- Closes the back of a scanner's viewing slot across the front of a mobile robot, so that nobody sees or reaches into the frame.
- Datum: middle of the slot, x = 0 and z = 0; depth from the robot's front face.
- The slot is 57 mm high. Its floor and roof are 1.5 mm sheets that end at a depth of 120 mm.
- Behind them, two frame posts offer M5 threads at x = ±337.5, z = ±37. The thread faces stand at a depth of 122 mm.
- The covers leave 717 mm between them at the sides.
- It goes on before the front cover, and carries nothing but a chance knock.
- Visible, indoors. 60 a year.

Only 2 mm lie between the thread faces and the ends of the slot's floor and roof. A flat 1.5 mm sheet of DC01 fits there with 0.5 mm to spare, so the front cover can go on afterwards without rubbing. The sheet is laser cut and powder coated, and needs no bend.

It is 716 mm long, half a millimetre short of the covers at each end. Its height of 92 mm overlaps the slot by 17.5 mm above and below, so no gap shows past the edges of the floor and roof, even seen at a slant.

The screws lie in that overlap. A button head reaches in to z = 32, and the outer faces of the floor and roof are at 30, so the heads stay hidden. The four holes are 6.5 mm for M5 screws, which takes up the error between two welded posts.

The model, in CadQuery:

```python
"""Slot wall, drawn lying flat: x is the brief's x, y is its height z, and z = 0 is the back, at a depth of 122; z points to the robot's front."""

import cadquery as cq

CLEAR = {2.5: 2.9, 3: 3.4, 4: 4.5, 5: 5.5, 6: 6.6, 8: 9, 10: 11}  # ISO 273 medium
NUT_HEAD = {5: 1, 6: 0}  # M5 has a flat head, which stands the covers off the frame; M6 is countersunk


def grid_points(across, along):
    return [(i * across / 2, k * along / 2) for i in (-1, 1) for k in (-1, 1)]


WIDTH = 720
SKIN = 1.5
RAIL = 40
FRAME_X = WIDTH / 2 - SKIN - NUT_HEAD[5]
RAIL_X = FRAME_X - RAIL / 2

SLOT_WALL_PITCH = 74
SLOT_WALL_SCREWS = grid_points(2 * RAIL_X, SLOT_WALL_PITCH)

result = (
    cq.Workplane("XY")
    .rect(WIDTH - 2 * SKIN - 1, 92)
    .extrude(SKIN)
    .edges("|Z")
    .fillet(2)
    .faces(">Z")
    .workplane(origin=(0, 0, SKIN))
    .pushPoints(SLOT_WALL_SCREWS)
    .hole(CLEAR[5] + 1)
)
```
